A small DC motor drives a robot's wheel through a greased gear train, and this is the train's first gear. Measure from the motor's mounting face. The shaft is Ø2 with a flat 0.3 deep from 2.0 to 5.8, where it ends; the motor's boss stands out 1.5, and a fixed stop tube faces the gear at 5.8. The mating wheel is acetal: 48 teeth, module 0.5, 20° pressure angle, profile shift −0.3, teeth from 2.3 to 5.2, axis 15 mm away. The motor gives 3.5 mN m at 5,200 rpm and 16 mN m at stall, in either direction. It must run quietly indoors. We need 120,000 a year.

A 15 mm centre distance with 48 teeth of module 0.5 leaves 12 teeth for the pinion. Unshifted, 12 teeth would be undercut; a shift of +0.3 just avoids that and matches the wheel's −0.3, so the centre distance stays standard.

I mould it in PA6, which runs quietly and wears well against acetal. At stall the tooth force is 16 / 3 = 5.3 N, or roughly 12 MPa at the tooth root over the 2.9 mm of contact.

It is 3.4 mm long, from 2.0 to 5.4, so it overlaps the wheel's teeth at both ends and stays 0.4 mm clear of the stop tube. The bore copies the shaft with its flat, 0.04 mm tighter: the flat carries the torque and the press fit only holds the place. A 0.2 mm chamfer leads the shaft in. The teeth have no draft, so contact spreads over their whole width. A pin gate sits on the outer face, inside the tooth roots; its mark must stay below the 0.4 mm left to the tube.

The model, in CadQuery:

```python
"""Motor pinion. Z = 0 is its end toward the motor, 2.0 mm out from the motor's mounting face; Z points away from the motor."""

from math import acos, cos, degrees, pi, radians, sin, sqrt, tan
import cadquery as cq

GRIP = 0.04  # interference of seats whose piece is also keyed, knurled or shut in
STAGES = ((0.5, 12, 48), (0.6, 12, 48), (0.8, 12, 44))  # module, pinion teeth, wheel teeth
SHIFT, BACKLASH = 0.3, 0.15
PINION_L = 3.4
MOTOR_SHAFT_D = 2
SHAFT_FLAT = 0.3


def polar(r, angle):
    return r * cos(radians(angle)), r * sin(radians(angle))


def gear(module, teeth, shift):
    """Involute teeth of 20 degrees. A pinion has a tooth on +X."""
    pitch_r, pressure = module * teeth / 2, radians(20)
    base, tip, root = pitch_r * cos(pressure), pitch_r + module * (1 + shift), pitch_r - module * (1.25 - shift)
    involute = lambda a: tan(a) - a
    half = lambda r: degrees((pi / 2 + 2 * shift * tan(pressure) - BACKLASH / 2) / teeth + involute(pressure) - involute(acos(min(base / r, 1))))
    middle = (base + tip) / 2
    profile = cq.Workplane("XY").moveTo(*polar(root, half(base) - 360 / teeth))
    for k in range(teeth):
        at = k * 360 / teeth
        profile = (
            profile.lineTo(*polar(root, at - half(base)))
            .lineTo(*polar(base, at - half(base)))
            .threePointArc(polar(middle, at - half(middle)), polar(tip, at - half(tip)))
            .lineTo(*polar(tip, at + half(tip)))
            .threePointArc(polar(middle, at + half(middle)), polar(base, at + half(base)))
            .lineTo(*polar(root, at + half(base)))
        )
    return profile.close()


module, teeth, _ = STAGES[0]
bore_r = (MOTOR_SHAFT_D - GRIP) / 2
flat_x = bore_r - SHAFT_FLAT
flat_y = sqrt(bore_r**2 - flat_x**2)

# Bore with one flat
shaft = (
    cq.Workplane("XY")
    .moveTo(flat_x, -flat_y)
    .lineTo(flat_x, flat_y)
    .threePointArc((-bore_r, 0), (flat_x, -flat_y))
    .close()
    .extrude(PINION_L)
)

# Round entry with a lead-in chamfer at Z = 0
entry = (
    cq.Workplane("XZ")
    .polyline([(0, 0), (bore_r + 0.2, 0), (bore_r, 0.2), (bore_r, 0.4), (0, 0.4)])
    .close()
    .revolve(360, (0, 0), (0, 1))
)

pinion = gear(module, teeth, SHIFT).extrude(PINION_L).cut(shaft).cut(entry)

result = pinion
```
